Each valve knob on our laboratory dryer needs a fastener that holds it on its stem and closes the hole in its end. At three a dryer, we need 360 a year.

The knob has a round recess in its outer end, 15 mm across and 16 mm deep. Measured from the recess floor:
- the stem's central M4 stud, in stainless steel, stands 6.5 mm high;
- a wave washer, 9 mm across and 0.5 mm thick when flat, lies on the floor round the stud.

The user's torque, up to 3 N·m, goes through a square below the recess, so your part only clamps. The square has 0.1 mm of play, and the washer must stay pressed when the knob is reversed.

The outer face should finish level with the knob's end. The part must come off from that end with a common hand tool. Hands may be wet with water, ethanol or acetone.

An ordinary M4 nut would sit at the bottom of the 16 mm recess and leave the knob's end open. I make the nut 15.5 mm long instead. With the flattened washer under it, its outer face comes level with the knob, and a flat screwdriver fits the 1.5 mm slot across it.

It is turned from C360 brass bar, which cuts easily and does not gall on the stainless stud. Chrome plating protects the face that hands touch.

The diameter is 14.8 mm, which fills the recess with 0.1 mm clearance all round. The thread is blind, so the outer face stays closed. It is tapped 8 mm deep and the stud enters 6 mm, one and a half diameters. The 2 mm left over lets the nut flatten the washer before the stud reaches the end of the thread. The drill goes 2.5 mm deeper, and 3.5 mm of brass remains under the slot.

The part in CadQuery (millimetres):

```python
"""Knob nut. z runs outward along the stem, and the floor of the knob's recess is at z = 43.5."""

import cadquery as cq

M4_D = 4
M4_CORE = 3.3
EDGE = 0.5
KNOB_END = 59.5
NUT_D = 14.8
NUT_SLOT = 1.5
KNOB_FLOOR = 43.5
NUT_TAP_L = 8
NUT_DRILL_L = 10.5
LOCK_WASHER = (4.3, 9, 0.5)  # DIN 137
NUT_Z = KNOB_FLOOR + LOCK_WASHER[2]


def rod(d, z0, z1):
    return cq.Workplane("XY", origin=(0, 0, z0)).circle(d / 2).extrude(z1 - z0)


nut = rod(NUT_D, NUT_Z, KNOB_END).faces("<Z or >Z").edges().chamfer(EDGE)
nut = nut.cut(rod(M4_D, NUT_Z, NUT_Z + NUT_TAP_L))
nut = nut.cut(rod(M4_CORE, NUT_Z, NUT_Z + NUT_DRILL_L))
nut = nut.cut(
    cq.Workplane("XY", origin=(0, 0, KNOB_END - NUT_SLOT))
    .box(2 * NUT_D, NUT_SLOT, NUT_SLOT, centered=(True, True, False))
)

result = nut
```
